- Grinding chamber of a bench mill. 1,000 g of grain (0.75 kg per litre) may fill it no more than half. Food contact; wiped clean.
- Datum: its underside, on the axis.
- Below: a flat carrier with a 30 mm spigot, 1 mm high, and four M4 threads on a 32 mm square.
- Inside: blades sweep a circle of 171 mm, as low as 5 mm above the datum.
- Lid: its skirt, 197 mm inside, comes down to 80 mm above the datum. The flat face of its soft gasket, from 175 to 186.6 mm across, lies at 106.5 mm and is to be pressed in by 2 mm.
- Two latch catches, opposite each other, are joined to the wall from 49 to 72 mm up. They fit a 200 mm diameter, bevelled out to 204 mm over their top 2 mm, and each pulls up with 290 N.
- 4,000 a year.

A batch takes 1.33 litres, so the chamber needs 2.7; this one holds 3.1 to the rim.

It is 304 stainless, 1.2 mm thick and spun. Spinning on a split mandrel allows a bead and a mouth narrower than the body. The wall is 200 mm across for the catches. The lower corner has a 20 mm radius, which leaves no dead corner for flour and clears the blades by 3 mm.

Above the catches a bead stands out 3 mm. It stiffens the wall and ends 0.5 mm below the lid's skirt. The neck starts at 195.6 mm, with 0.7 mm of room inside the skirt, and tapers to the gasket's flat face. There the rim turns out into a rounded lip, 186 mm across and 108.5 mm up: 2 mm into the gasket, with its trimmed edge polished round, to 0.6 mm on top and 0.4 mm below. The lower corner is rounded too because, left square, it can cut the hand that wipes the rim.

The floor has a 30.4 mm hole for the spigot and four 4.5 mm screw holes.

CAD program (CadQuery, mm):

```python
"""Bowl."""

import math

import cadquery as cq

BOWL_R, BOWL_T, BOWL_Z, BOWL_CORNER = 100, 1.2, 220, 20
BEAD_Z, BEAD_OUT, BEAD_H = 295.5, 3, 8
LID_T = 1.5  # stiff enough to press the gasket midway between the latches
LID_H = 38
LID_Z = 300
GASKET_T = 10
LIP_R, LIP_W = 93, 2  # the lip presses toward the lid's flat top, where the gasket can't roll away
SQUEEZE = 2  # the latches' pull once the lip touches, shared by gasket, lid and bowl
NECK_R = BOWL_R - LID_T - 0.7
GASKET_Z = LID_Z + LID_H - LID_T - GASKET_T
BOWL_H = GASKET_Z + SQUEEZE - BOWL_Z
SPIGOT_D = 30
BOWL_GRID = 32


def corner_arcs(points, radii, t):
    """Start, middle and end of the arc at each corner of a line, moved t to the line's left."""
    arcs = []
    for (x0, z0), (x1, z1), (x2, z2), radius in zip(points, points[1:], points[2:], radii):
        a = math.atan2(z1 - z0, x1 - x0)
        b = math.atan2(z2 - z1, x2 - x1)
        r = math.copysign(radius, b - a)  # negative where the line turns right
        trim = r * math.tan((b - a) / 2)
        cx = x1 - trim * math.cos(a) - r * math.sin(a)
        cz = z1 - trim * math.sin(a) + r * math.cos(a)
        arcs.append([(cx + (r - t) * math.sin(h), cz - (r - t) * math.cos(h)) for h in (a, (a + b) / 2, b)])
    return arcs


def cup(points, radii, t):
    """A shell of even thickness, from its outside line and the radii at its corners. The line starts and ends level."""
    (x0, z0), (x1, z1) = points[0], points[-1]
    profile = cq.Workplane("XZ").moveTo(x0, z0)
    for start, middle, end in corner_arcs(points, radii, 0):
        profile = profile.lineTo(*start).threePointArc(middle, end)
    profile = profile.lineTo(x1, z1).lineTo(x1, z1 + t)
    for start, middle, end in reversed(corner_arcs(points, radii, t)):
        profile = profile.lineTo(*end).threePointArc(middle, start)
    return profile.lineTo(x0, z0 + t).close().revolve(360, (0, 0, 0), (0, 1, 0))


def bowl_line():
    """The bowl's outside and its radii. Above the bead a neck tapers up inside the lid, and its rim is turned out as a round seat for the gasket"""
    low, high = BEAD_Z - BOWL_Z - BEAD_H / 2, BEAD_Z - BOWL_Z + BEAD_H / 2
    bead = [(BOWL_R, low), (BOWL_R + BEAD_OUT, low + 1.8), (BOWL_R + BEAD_OUT, high - 1.6), (NECK_R, high)]
    lip = [(LIP_R - LIP_W, BOWL_H - BOWL_T), (LIP_R, BOWL_H - BOWL_T)]
    return [(0, 0), (BOWL_R, 0), *bead, *lip], [BOWL_CORNER, 1.2, 3, 3, 1.2, 1.2]


bowl = cup(*bowl_line(), BOWL_T)
bowl = bowl.faces(">Z").edges(cq.selectors.RadiusNthSelector(-1)).fillet(0.6)  # the trimmed edge's upper corner is polished round
bowl = bowl.faces("|Z").edges(cq.selectors.RadiusNthSelector(-1)).fillet(0.4)  # and so is its lower corner, for the hand that wipes the rim
bowl = bowl.cut(cq.Workplane("XY").circle(SPIGOT_D / 2 + 0.2).extrude(BOWL_T))
bowl = bowl.cut(cq.Workplane("XY").rarray(BOWL_GRID, BOWL_GRID, 2, 2).circle(4.5 / 2).extrude(BOWL_T))

result = bowl
```
